- Closes the side of a robot's wrist fork. Two are needed per robot, left and right, so 800 a year.
- Each side face is flat and symmetrical about its long axis: a 57 mm radius round the tilt axis, running back to a straight end about 230 mm behind it with almost square corners.
- The opening in the right face has a 48 mm radius round the tilt axis and ends 217 mm behind it with 17 mm corners; the left one is 1.5 mm smaller all round.
- Nine M4 threads: pairs 52.5 mm either side of the long axis at 0, 80, 98 and 186 mm behind the tilt axis, and one 52.5 mm in front of it.
- Right side: belt pulleys, 52 mm across, stand 18 mm out of the face at the tilt axis and 16 mm out at 162.5 mm behind it.
- Left side: a cable spool stands 18 mm out at the tilt axis and is 71 mm across with its leads.
- Glass dust, and knocks from fitters.

Both sides have the same outline and nearly the same depth to clear, so one cover serves both and needs one pattern. It is 24 mm deep with a 4 mm roof. The 20 mm inside clears pulleys and spool by 2 mm.

I cast it in A356, which stands up to knocks better than thin sheet. Its outline follows the openings and leaves the faces' rear corners bare. The rim is 12 mm wide, of which 9 mm bears on the fork on the right and 10.5 mm on the left. That is enough for both the screws and a bead of liquid gasket, which passes inside the screw holes on a little over 2 mm at the right. The rim is faced flat. The nine M4 x 8 screws sit in pockets only 3 mm above the rim, so short screws do and their heads are out of the way.

The roof slopes down toward the rear end, starting just behind the rear pulley, where the depth is no longer needed. The walls lean in by 4° so that the pattern draws easily.

The model, in CadQuery:

```python
"""Wrist cover."""

from math import radians, sqrt, tan
import cadquery as cq

STOCK = 3
CLEAR = {3: 3.4, 4: 4.5, 5: 5.5, 6: 6.6, 8: 9, 10: 11, 16: 18}
FORK_R = 57
FORK_BACK = -226
COVER_DEPTH, COVER_WALL, COVER_RIM, COVER_BEVEL, COVER_SEAT, COVER_SCREW_R = 24, 4, 12, 30, 3, 52.5
COVER_SCREW_X = (-186, -98, -80, 0)
CORNER_R = 26
DRAFT = 4


def outline(z, inset):
    """The cover's outline at a height: round at the front, with two rounded corners at the back."""
    r, c = FORK_R - inset, CORNER_R - inset
    x, y = FORK_BACK + CORNER_R, FORK_R - CORNER_R
    m = c * sqrt(0.5)
    return (
        cq.Workplane("XY", origin=(0, 0, z))
        .moveTo(0, -r)
        .threePointArc((r, 0), (0, r))
        .lineTo(x, r)
        .threePointArc((x - m, y + m), (x - c, y))
        .lineTo(x - c, -y)
        .threePointArc((x - m, -y - m), (x, -r))
        .close()
        .val()
    )


COVER_SPOTS = [(x, side * COVER_SCREW_R) for x in COVER_SCREW_X for side in (1, -1)] + [(COVER_SCREW_R, 0)]


def cover_shell(inset, high, edge):
    """The cover's outside, or the room in it."""
    low = -STOCK / 2
    lean = (high - low) * tan(radians(DRAFT))
    body = cq.Solid.makeLoft([outline(low, inset), outline(high, inset + lean)], True)

    # the back of the top slopes down, 1 in 2
    x = FORK_BACK + COVER_BEVEL + inset / 6
    bevel = (
        cq.Workplane("XZ")
        .polyline([(x + 20, high + 10), (x - 40, high - 20), (x - 40, high + 10)])
        .close()
        .extrude(2 * FORK_R, both=True)
    )
    return (
        cq.Workplane(obj=body)
        .cut(bevel)
        .edges()
        .filter(lambda e: e.BoundingBox().zmin > 0)
        .fillet(edge)
    )


def wrist_cover_casting():
    return cover_shell(0, COVER_DEPTH, 7).cut(cover_shell(COVER_RIM, COVER_DEPTH - COVER_WALL, 3))


def make_wrist_cover():
    stock = (
        cq.Workplane("XY", origin=((FORK_BACK + FORK_R) / 2, 0, 0))
        .rect(FORK_R - FORK_BACK + 20, 2 * FORK_R + 20)
        .extrude(-2 * STOCK)
    )
    # flat seats for screw heads, with clearance holes
    return (
        wrist_cover_casting()
        .cut(stock)
        .copyWorkplane(cq.Workplane("XY", origin=(0, 0, COVER_DEPTH)))
        .pushPoints(COVER_SPOTS)
        .cboreHole(CLEAR[4], 10, COVER_DEPTH - COVER_SEAT)
    )


result = make_wrist_cover()
```
